At the tail of a camera drone a bent strip of blue light shows through the roof. Please design the left strip; 100,000 a year.

Measure x left from the mid-plane, y rearward from the drone's centre, z up from the floor. The roof is 1.0 thick and doubly curved: its crown is at z 61, y -13, with radii of 430 along and 90 across. Beyond x 15 it falls to a rim near x 21, z 52.7, and from y 58.3 it slopes down to the tail.

An upright slot in it has the corners (20.2, 36.2), (15.5, 32.2), (9.1, 36.5), (9.4, 57.4), (15.6, 58.8), (16.4, 57.4), (12.9, 55), (12.9, 38), (15.9, 34.6), (20.2, 38).

A screw boss about 4 in diameter hangs from the roof at (15, 52). The lamps are below. The strip can only go in from underneath, and thumbs will press on the roof there.

Thumbs press from above and the strip enters from below, so glue has to hold it, over a good area. I mould it in PC, which carries the light and takes knocks.

The strip fills the slot with 0.1 mm of play and follows the roof's curve 0.5 mm below the surface. A thumb then lands on the roof round it rather than on the strip, and the lit face is not scratched.

Under the roof a flange about 1.1 mm thick copies the inner surface and gives the glue its area. It reaches about 1.5 mm past the slot on the inboard side. It does not go past the outboard side of the long leg, because the screw boss stands right at the slot's edge there.

Strip and flange share one underside, 2.1 mm below the roof's outer surface, so the light enters through a smooth face. Only the strip's two outboard tips are cut flat underneath, at z 52.1, which keeps them above the roof's lower edge at z 52. The rear tip thins there to about 1.0 mm, against 1.6 mm along the long leg.

The part in CadQuery (millimetres):

```python
"""Left tail guide."""

import math
import cadquery as cq

WALL = 1.0
PLAY = 0.1
RIM_Z = 52.0
FLANK = [(-76, 28.3, 11.8), (-59, 28.4, 12.7), (-42, 28.2, 13.3), (-25, 25.3, 13.6), (-8, 22.3, 14.2),
         (9, 21.2, 14.9), (26, 21.7, 15.3), (43, 22.1, 15.4), (60, 20.4, 15.0), (70, 19.0, 14.6)]  # y, half width at the rim, at the crease
CROWN_Y, CROWN_Z, CROWN_ALONG_R, CROWN_ACROSS_R = -13, 61.0, 430, 90
RIM_LIP, SHOULDER_BULGE = 0.7, 0.35
TAIL_FACET = [(0, 58.3, 55.2), (0, 61, 52.9), (10, 61, 52.9)]
TAIL_GUIDE = [(20.2, 36.2), (15.5, 32.2), (9.1, 36.5), (9.4, 57.4), (15.6, 58.8), (16.4, 57.4), (12.9, 55), (12.9, 38), (15.9, 34.6), (20.2, 38)]
TAIL_FLANGE = [(17, 32.2), (15.5, 30.8), (7.6, 35.8), (7.9, 57), (11.5, 57), (11.5, 37.4), (15.5, 33.6)]
TAIL_GUIDE_SUNK = 0.5


def crown_z(x, y):
    across = CROWN_ALONG_R - CROWN_ACROSS_R + math.sqrt(CROWN_ACROSS_R ** 2 - x ** 2)
    return CROWN_Z - CROWN_ALONG_R + math.sqrt(across ** 2 - (y - CROWN_Y) ** 2)


def crown(depth):
    """All that lies under the doubly curved roof."""
    foot = CROWN_Z - CROWN_ACROSS_R + math.sqrt((CROWN_ACROSS_R - depth) ** 2 - 40 ** 2)
    axis_z = CROWN_Z - CROWN_ALONG_R
    return (
        cq.Workplane("XZ", origin=(0, CROWN_Y, 0))
        .moveTo(-40, foot)
        .threePointArc((0, CROWN_Z - depth), (40, foot))
        .lineTo(40, 30)
        .lineTo(-40, 30)
        .close()
        .revolve(26, (0, axis_z), (1, axis_z))
        .rotate((0, CROWN_Y, axis_z), (1, CROWN_Y, axis_z), -13)
    )


def shoulders(depth):
    """All that lies between the two slopes that fall from the creases to the rim."""
    sections = []
    for y, rim, crease in FLANK:
        low = cq.Vector(rim, RIM_Z + RIM_LIP)
        high = cq.Vector(crease, max(crown_z(crease, y), RIM_Z + 2))
        run = high - low
        out = cq.Vector(run.y, -run.x).normalized()
        foot, middle, head = (
            low + run * t + out * (4 * SHOULDER_BULGE * t * (1 - t) - depth) for t in (-0.25, 0.5, 1.5)
        )
        sections.append(
            cq.Workplane("XZ", origin=(0, y, 0))
            .moveTo(foot.x, foot.y)
            .threePointArc((middle.x, middle.y), (head.x, head.y))
            .lineTo(head.x, 70)
            .lineTo(-head.x, 70)
            .lineTo(-head.x, head.y)
            .threePointArc((-middle.x, middle.y), (-foot.x, foot.y))
            .lineTo(-foot.x, 45)
            .lineTo(foot.x, 45)
            .close()
            .val()
        )
    return cq.Workplane(obj=cq.Solid.makeLoft(sections))


def roof_skin(depth):
    """The canopy's surface at the tail, that far inside it."""
    a, b, c = (cq.Vector(*point) for point in TAIL_FACET)
    normal = (c - b).cross(b - a).normalized()
    beyond_facet = (
        cq.Workplane(cq.Plane(a - normal * depth, c - b, normal))
        .rect(240, 240)
        .extrude(120)
    )
    return crown(depth).intersect(shoulders(depth)).cut(beyond_facet)


def make_left_tail_guide():
    base = cq.Workplane("XY", origin=(0, 0, RIM_Z + 0.1))
    height = CROWN_Z - RIM_Z - 0.1
    flange = base.polyline(TAIL_FLANGE).close().extrude(height)
    strip = (
        cq.Workplane("XY", origin=(0, 0, RIM_Z + 0.1))
        .polyline(TAIL_GUIDE)
        .close()
        .offset2D(-PLAY, "intersection")
        .extrude(height)
    )
    return (
        flange.intersect(roof_skin(WALL + 0.02))
        .union(strip.intersect(roof_skin(TAIL_GUIDE_SUNK)))
        .cut(roof_skin(2 * WALL + 0.1))
    )


result = make_left_tail_guide()
```
